Some users of an air-operated vacuum valve will add position switches at the actuator's end. Design the cover that closes that end and keeps room for them. The datum is the flat end face it sits on, with x and y from the actuator's axis.

- The end face is 69 mm round with flats at y = ±24.5; the cover should continue that outline.
- Two M3 threads, 6.5 mm deep, at (0, ±14).
- Four screw heads, 7 mm across and 4 mm high, at (±22.1, ±15.5).
- Switch room at least 20 mm deep between those heads.
- The cable leaves toward −x, beside the air tubes, through a snap-in bushing for a 12.7 mm hole in a wall of up to 3.3 mm.
- The valve may grow by 65 mm at most beyond the end face.
- No pressure or working load; up to 60 °C; weight matters.
- 300 a year, from a shop without moulds.

At 300 a year and with no moulds, a cover cut from solid is the practical choice. It is 6061 aluminium for low weight, anodised black. The round outside is turned; the flats, the room and the holes are milled.

The cover is 26 mm high with a 3 mm end, which leaves a room 23 mm deep. Over the four screw heads 19 mm remains, so switches must sit between them. The side walls are 2.5 mm thick. They clear the heads by about 1.5 mm, and the bushing can still snap in where the wall curves. Its 12.7 mm hole is at half the cover's height.

Two bosses, 10 mm wide, run the full depth of the room from the flat walls and carry the M3 screws. The screw heads sit in 6 mm deep counterbores, below the surface. That leaves 20 mm under each head, so a stock 25 mm screw enters the thread by 5 mm.

The room's inside corners have a 4.5 mm radius, so an 8 mm cutter can reach the floor without a thin, whippy shank.

The model, in OpenSCAD:

```openscad
// Cover.

$fn = 96;

eps = 0.01;
SIDES = [1, -1];
CLEARANCE = 3.4;
COUNTERBORE = 6;
EDGE = 0.5;
BREAK = 0.2;
PLATE_W = 49;
CYLINDER_D = 69;
COVER_H = 26;
BUSHING_H = COVER_H / 2;
BUSHING_HOLE = 12.7;
COVER_WALL = 2.5;
COVER_TOP = 3;
COVER_R = 4.5;
COVER_BOSS = 10;
COVER_SCREW_Y = 14;
COVER_SINK = 6;

// The round with two flats that continues the end face's outline.
module barrel_section(inset = 0) {
    intersection() {
        circle(d = CYLINDER_D - 2 * inset, $fn = 192);
        square([2 * CYLINDER_D, PLATE_W - 2 * inset], center = true);
    }
}

module barrel() {
    hull() {
        linear_extrude(COVER_H) barrel_section(EDGE);
        translate([0, 0, EDGE]) linear_extrude(COVER_H - 2 * EDGE) barrel_section();
    }
}

module cover_room() {
    offset(r = COVER_R) offset(delta = -COVER_R)
        difference() {
            barrel_section(COVER_WALL);
            for (s = SIDES)
                hull() {
                    translate([0, s * PLATE_W / 2]) circle(d = COVER_BOSS);
                    translate([0, s * COVER_SCREW_Y]) circle(d = COVER_BOSS);
                }
        }
}

// Counterbored screw hole, down from z = 0, with a broken edge.
module screw_hole() {
    translate([0, 0, -COVER_H - eps]) cylinder(d = CLEARANCE, h = COVER_H);
    translate([0, 0, -COVER_SINK]) cylinder(d = COUNTERBORE, h = COVER_SINK + eps);
    translate([0, 0, -BREAK])
        cylinder(r1 = COUNTERBORE / 2, r2 = COUNTERBORE / 2 + BREAK + eps, h = BREAK + eps);
}

module cover() {
    difference() {
        barrel();
        translate([0, 0, -eps]) linear_extrude(COVER_H - COVER_TOP + eps) cover_room();
        for (s = SIDES)
            translate([0, s * COVER_SCREW_Y, COVER_H]) screw_hole();
        translate([0, 0, BUSHING_H]) rotate([0, -90, 0])
            cylinder(d = BUSHING_HOLE, h = CYLINDER_D);
    }
}

cover();
```
